- Compresses two nested springs inside a robot's balancer can as the rod pulls it down.
- Datum: the shoulder on the 25 mm pull rod; distances run upward. Above the shoulder the rod is 20 mm and stands 56 mm high, with a lock nut 24 mm high and 30 mm across flats on top.
- The can's honed bore is 193 mm. A bought guide strip, 9.5 mm wide and 1.5 mm thick, is to run between the two.
- Outer spring: 138 mm inside diameter, ends at 14 mm. Inner spring: 106 mm inside, ends at 6 mm.
- Load: 8.4 kN from the springs, held by the nut.
- Stroke 219 mm at up to 0.5 m/s. Air and grease in the can must pass freely.
- 3,000 a year.

The springs push up near the rim and the nut holds the middle, so this is a disc in bending that must also let air through. I turn it from ductile iron, 30 mm thick, which leaves the nut its full height on the rod.

The underside has steps of 102 and 136 mm that centre the two springs. The rim is 192 mm, clear of the bore by 0.5 mm all round, with a groove 9.7 mm wide for the guide strip. Only the strip touches the can. The groove is only 1.05 mm deep, and the 0.8 mm chamfers of the other edges would leave it just 0.25 mm of square wall. Once the strip has worn by some 0.2 mm it could ride up such a chamfer and jam against the can, so the groove's two edges are drawn sharp and may be broken by 0.2 mm at most, which leaves 0.85 mm of wall.

Six 22 mm holes on a 68 mm circle vent it. At 0.5 m/s the air goes through them at about 0.5 × 29,000 / 2,280 = 6 m/s. They leave six spokes 12 mm wide. Each bends with 8,400 × 36 / 6 = 50 N·m, and 50,000 / (12 × 30² / 6) = 28 MPa. The holes also clear the nut's corners.

The part in build123d (millimetres):

```python
"""Piston."""

import math
from collections import namedtuple
from build123d import *

FRONT = (1, 0, 0)
LEFT = (0, 1, 0)
UP = (0, 0, 1)
SKIM = 6
LEAD_IN = 0.8
LONG_LEAD = (1.2, 4.5)  # across and along: 15 degrees, where a seal's lip or a thin bearing is entered blind
PITCH = {4: 0.7, 5: 0.8, 6: 1, 8: 1.25, 10: 1.5, 12: 1.75, 16: 2, 20: 2.5}
Bore = namedtuple("Bore", "at out d depth cored fit island above lead_in", defaults=(0, 0, False, 0, SKIM, True))  # depth 0: a faced ring
Holes = namedtuple("Holes", "points out kind d depth sink above fine tip", defaults=(None, 0, 0, 140))  # sink: (diameter, depth); fine: a pitch


def plane(at, out):
    return Plane(origin=at, z_dir=out, x_dir=LEFT if out[0] else FRONT)


def seat(at, out):
    return Location(plane(at, out))


def polar(radius, angle):
    return radius * math.cos(math.radians(angle)), radius * math.sin(math.radians(angle))


def spaced(count, first=0):
    return [first + 360 * k / count for k in range(count)]


def circle(at, out, d, angles):
    """The points of a bolt circle."""
    return [tuple(plane(at, out).from_local_coords(polar(d / 2, a))) for a in angles]


def pitch_of(holes):
    return holes.fine or PITCH.get(holes.d, 0)


def drilled_depth(holes):
    return holes.depth + {"tap": 2.5 * pitch_of(holes), "ream": 1.5, "drill": 0}[holes.kind]


def drill_size(holes):
    return round(holes.d - {"tap": pitch_of(holes), "ream": 0.2, "drill": 0}[holes.kind], 2)


def hole_shape(holes):
    r, core, top, end = holes.d / 2, drill_size(holes) / 2, holes.above + 0.5, drilled_depth(holes)
    mouth = [(holes.sink[0] / 2, top), (holes.sink[0] / 2, -holes.sink[1]), (r, -holes.sink[1])] if holes.sink else [(r, top)]
    step = [(r, -holes.depth), (core, -holes.depth)] if core < r else []
    return spun([(0, top), *mouth, *step, (core, -end), (0, -end - core / math.tan(math.radians(holes.tip / 2)))])


def bore_shape(bore):
    r, inner = bore.d / 2, bore.island / 2
    mouth = [(r + LEAD_IN, bore.above), (r + LEAD_IN, 0), (r, -LEAD_IN)] if bore.fit and bore.lead_in and not inner else [(r, bore.above)]
    return spun([(inner, bore.above), *mouth, (r, -bore.depth), (inner, -bore.depth)])


def machining(cuts):
    """The metal that these features take away."""
    solids = []
    for cut in cuts:
        if isinstance(cut, Holes):
            shape = hole_shape(cut)
            solids += [seat(p, cut.out) * shape for p in cut.points]
        elif isinstance(cut, Bore):
            solids.append(seat(cut.at, cut.out) * bore_shape(cut))
        else:
            solids.append(seat(cut.at, cut.out) * prism("z", oblong(0, 0, cut.width, cut.height, cut.corner), 0, cut.above))
    return solids


def oblong(u, v, width, height, r=0):
    return [(u + a * width / 2, v + b * height / 2, r) for a, b in ((-1, -1), (1, -1), (1, 1), (-1, 1))]


def point(axis, level, u, v):
    return Vector({"x": (level, u, v), "y": (u, level, v), "z": (u, v, level)}[axis])


def rounded_corners(corners, inset=0):
    """For each corner (u, v, radius) of an outline set in by inset: its one point, or the start, middle and end of its arc."""
    spots = [Vector(c[0], c[1]) for c in corners]
    turn = math.copysign(1, sum(a.cross(b).Z for a, b in zip(spots, spots[1:] + spots[:1])))
    result = []
    for k, corner in enumerate(corners):
        a, b = (spots[k - 1] - spots[k]).normalized(), (spots[(k + 1) % len(spots)] - spots[k]).normalized()
        half, middle = math.acos(a.dot(b)) / 2, (a + b).normalized()
        convex = math.copysign(1, b.cross(a).Z * turn)
        tip = spots[k] + middle * (convex * inset / math.sin(half))
        if len(corner) < 3 or not corner[2]:
            result.append([tip])
            continue
        r = max(corner[2] - convex * inset, 1)
        result.append([tip + a * (r / math.tan(half)), tip + middle * (r / math.sin(half) - r), tip + b * (r / math.tan(half))])
    return result


def outline(axis, level, corners, inset=0):
    arcs = [[point(axis, level, p.X, p.Y) for p in arc] for arc in rounded_corners(corners, inset)]
    edges = []
    for arc, following in zip(arcs, arcs[1:] + arcs[:1]):
        edges += [Edge.make_three_point_arc(*arc)] if len(arc) > 1 else []
        edges.append(Edge.make_line(arc[-1], following[0]))
    return Wire(edges)


def rim(part, axis, level):
    """The edges of a part that lie at one level."""
    k = "xyz".index(axis)
    return [e for e in part.edges() if all(abs(tuple(e @ t)[k] - level) < 1e-4 for t in (0, 0.4, 1))]


def prism(axis, corners, start, end, edge=0, inset=0):
    """An outline extruded along an axis, with both rims rounded."""
    with BuildPart() as block:
        extrude(Face(outline(axis, start, corners, inset)), amount=abs(end - start), dir=point(axis, end - start, 0, 0).normalized())
        if edge:
            fillet(rim(block, axis, start) + rim(block, axis, end), edge)
    return block.part


def spun(profile, axis="z", u=0, v=0):
    """A profile of (radius, level, corner radius) revolved about a line along an axis through (u, v)."""
    frame = plane(point(axis, 0, u, v), tuple(point(axis, 1, 0, 0)))
    with BuildPart() as ring:
        revolve(frame * Face(outline("y", 0, profile)), axis=Axis(frame.origin, frame.z_dir))
    return ring.part


def disc(axis, u, v, d, start, end, bore=0, edge=0):
    return spun([(bore / 2, start), (d / 2, start, edge), (d / 2, end, edge), (bore / 2, end)], axis, u, v)


Turned = namedtuple("Turned", "outside inside leads recesses", defaults=((), (), ()))


def contour(steps, way, leads=()):
    """The (radius, z) line of a stepped outside (way 1) or bore (way -1), with a lead-in on each edge."""
    line, start = [], 0
    for k, (d, end) in enumerate(steps):
        drops = [way * (d - steps[j][0]) / 2 if 0 <= j < len(steps) else 9 for j in (k - 1, k + 1)]
        first, last = [LEAD_IN if d and drop > LEAD_IN and end - start > 2 * LEAD_IN else 0 for drop in drops]
        across, along = LONG_LEAD if start in leads else (first, first)
        line += [(d / 2 - way * across, start)] * (0 < across < drops[0]) + [(d / 2, start + along), (d / 2, end - last)] + [(d / 2 - way * last, end)] * bool(last)
        start = end
    return line


Ring = namedtuple("Ring", "bore d width inset", defaults=(0,))  # inset: how far the outer ring stands back on each side
CAN_D = 203
CAN_WALL = 5
CAN_BORE = CAN_D - 2 * CAN_WALL
INNER_SPIGOT, OUTER_SPIGOT, SPRING_STEP, SPRING_SEAT = 102, 136, 8, 14
WEAR_BAND, BAND_Z, PISTON_THICK = Ring(CAN_BORE - 3.1, CAN_BORE - 0.1, 9.5), 17, 30
# The guide strip's groove is a recess, and so gets no lead-ins: its edges hold the strip, and are broken by 0.2 at most
PISTON = Turned([(INNER_SPIGOT, SPRING_SEAT - SPRING_STEP), (OUTER_SPIGOT, SPRING_SEAT), (CAN_BORE - 1, PISTON_THICK)],
                [(20.5, PISTON_THICK)], recesses=[(CAN_BORE, BAND_Z, BAND_Z + WEAR_BAND.width + 0.2, WEAR_BAND.bore)])
PISTON_VENTS = Holes(circle((0, 0, PISTON_THICK), UP, 68, spaced(6)), UP, "drill", 22, PISTON_THICK + 1)
shape = PISTON
cuts = [PISTON_VENTS]

with BuildPart() as piece:
    with BuildSketch(Plane.XZ):
        Polygon(*contour(shape.outside, 1, shape.leads), *contour(shape.inside or [(0, shape.outside[-1][1])], -1)[::-1], align=None)
    revolve(axis=Axis.Z)
    for recess in shape.recesses:
        add(disc("z", 0, 0, *recess), mode=Mode.SUBTRACT)
    if cuts:
        add(machining(cuts), mode=Mode.SUBTRACT)

result = piece.part
```
